This is the near-upright lower leg of a jumping robot. Heights are from the knee pin's axis.
- A knee sleeve (from +22 to −32 mm) and a collar (centred at −152, 44 mm high) are bonded round the part and bored to suit it. Neither may exceed 45.8 mm outside.
- Each takes a 14 mm pin, fore and aft, at 0 and −152. A 6 mm dowel enters the collar's pin from the inboard side.
- A foot socket, machined to suit, is bonded into the lower end, with its shoulder at −325 and 3 mm cross dowels at −305.
- A gear motor of 32 mm diameter stands inside the lower end, within the socket's wall.
- The motor's cable leaves inboard at −17, through a 14 mm hole.
- Worst load: 680 N sideways at the floor, 502 mm below the knee; the collar holds against it.
- Four a year. The shop has no carbon stock.

The motor sets the inside and the sleeves set the outside. A 40 mm drawn tube with a 1.5 mm wall has a 37 mm bore, which leaves 2.5 mm each side of the motor for the socket's wall and glue. Outside, 2.9 mm remain for sleeve and glue.

The highest bending in the bare tube is just below the collar, 328 mm above the floor: 680 × 328 = 223 N m. The section modulus is 1,683 mm³, so the stress is 133 MPa. 7075-T6 yields at 503 MPa.

The tube runs from +22 to −325 mm, 347 mm in all, faced and chamfered 0.3 mm at both ends. The pin and dowel holes are reamed in one jig, because the pins then place and clock the bonded sleeves. Both pin holes run fore and aft, near the neutral axis for side force, where they cost little strength.

The model, in build123d:

```python
"""Shank tube."""

from collections import namedtuple
from build123d import *

COLLAR_DROP = 152
FOOT_DROP = 325
TUBE_D, TUBE_BORE = 40, 37
SHANK_CHAMFER = 0.3
PIN_D = 8
BUSH_FLANGE_T, END_PLAY = 1, 0.1
DOWEL_D = 3
SPIGOT_DOWEL_Z = 20
HARD_DOWEL_D = 6
HARD_DOWEL_SEAT_D = 5.98
CABLE_HOLE_D = 14
FORK_W = 48
SLEEVE_TOP = 22
SLEEVE_CABLE_Z = -17
SHANK_PIN_D = 14
SLEEVE_D = FORK_W - 2 * (BUSH_FLANGE_T + END_PLAY)
Bore = namedtuple("Bore", "at along d depth kind blind pitch", defaults=("clear", False, None))
COARSE = {3: 0.5, 4: 0.7, 5: 0.8, 6: 1, 8: 1.25}
DRILL_POINT = 0.3  # of the diameter, at 118 degrees
X = Vector(1, 0, 0)
Y = Vector(0, 1, 0)
UP = (Align.CENTER, Align.CENTER, Align.MIN)
BOTH = (1, -1)


def pitch_of(hole):
    return hole.pitch or COARSE[hole.d]


def tap_drill(hole):
    return round((hole.d - pitch_of(hole)) * 20) / 20


def drilled_depth(hole):
    return hole.depth + 3 * pitch_of(hole) * hole.blind if hole.kind == "tap" else hole.depth


def drill(holes):
    """Cuts the holes from the part that is being built."""
    for hole in holes:
        with Locations(Plane(hole.at, z_dir=hole.along)):
            Cylinder(hole.d / 2, hole.depth, align=UP, mode=Mode.SUBTRACT)
            if hole.blind and hole.kind != "flat":
                d = tap_drill(hole) if hole.kind == "tap" else hole.d
                Cylinder(d / 2, drilled_depth(hole), align=UP, mode=Mode.SUBTRACT)
                with Locations((0, 0, drilled_depth(hole))):
                    Cone(d / 2, 0, DRILL_POINT * d, align=UP, mode=Mode.SUBTRACT)


def section(*points):
    """Half the section of a turned piece, from (diameter, z) pairs."""
    with BuildSketch(Plane.XZ) as sketch:
        Polygon(*[(d / 2, z) for d, z in points], align=None)
    return sketch.sketch


def sleeve(outside, inside, start, end, lead_out=0.0, lead_in=0.0):
    """Half the section of a ring or pin, with lead-in chamfers on its outer and its inner edges."""
    outer = [(outside - 2 * lead_out, start), (outside, start + lead_out), (outside, end - lead_out), (outside - 2 * lead_out, end)]
    inner = [(inside + 2 * lead_in, end), (inside, end - lead_in), (inside, start + lead_in), (inside + 2 * lead_in, start)]
    return section(*dict.fromkeys(outer + inner))


def dowel_hole(at, along, depth, blind=True, d=DOWEL_D):
    """A blind hole is a little deeper than its dowel goes in."""
    return Bore(at, along, d, depth + blind, "ream", blind)


def cross_hole(z, width, d=PIN_D, x=0):
    return Bore((x, width / 2, z), -Y, d, width, "ream")


def dowel_holes_across(z, outside, inside):
    return [dowel_hole((0, side * outside / 2, z), -Y * side, (outside - inside) / 2 + 0.5, False) for side in BOTH]


SHANK_CABLE_HOLE = Bore((-SLEEVE_D / 2, 0, SLEEVE_CABLE_Z), X, CABLE_HOLE_D, 10)
COLLAR_DOWEL_HOLE = dowel_hole((-SLEEVE_D / 2, 0, 0), X, (SLEEVE_D - TUBE_BORE) / 2 + 1, False, HARD_DOWEL_SEAT_D)  # its dowel keeps the collar pin from turning
SHANK_HOLES = [SHANK_CABLE_HOLE, *[cross_hole(z, TUBE_D, SHANK_PIN_D) for z in (0, -COLLAR_DROP)], COLLAR_DOWEL_HOLE._replace(at=(-SLEEVE_D / 2, 0, -COLLAR_DROP), d=HARD_DOWEL_D),
               *dowel_holes_across(SPIGOT_DOWEL_Z - FOOT_DROP, TUBE_D, TUBE_BORE)]

with BuildPart() as shank:
    revolve(sleeve(TUBE_D, TUBE_BORE, -FOOT_DROP, SLEEVE_TOP, SHANK_CHAMFER, SHANK_CHAMFER), Axis.Z)
    drill(SHANK_HOLES)

result = shank.part
```
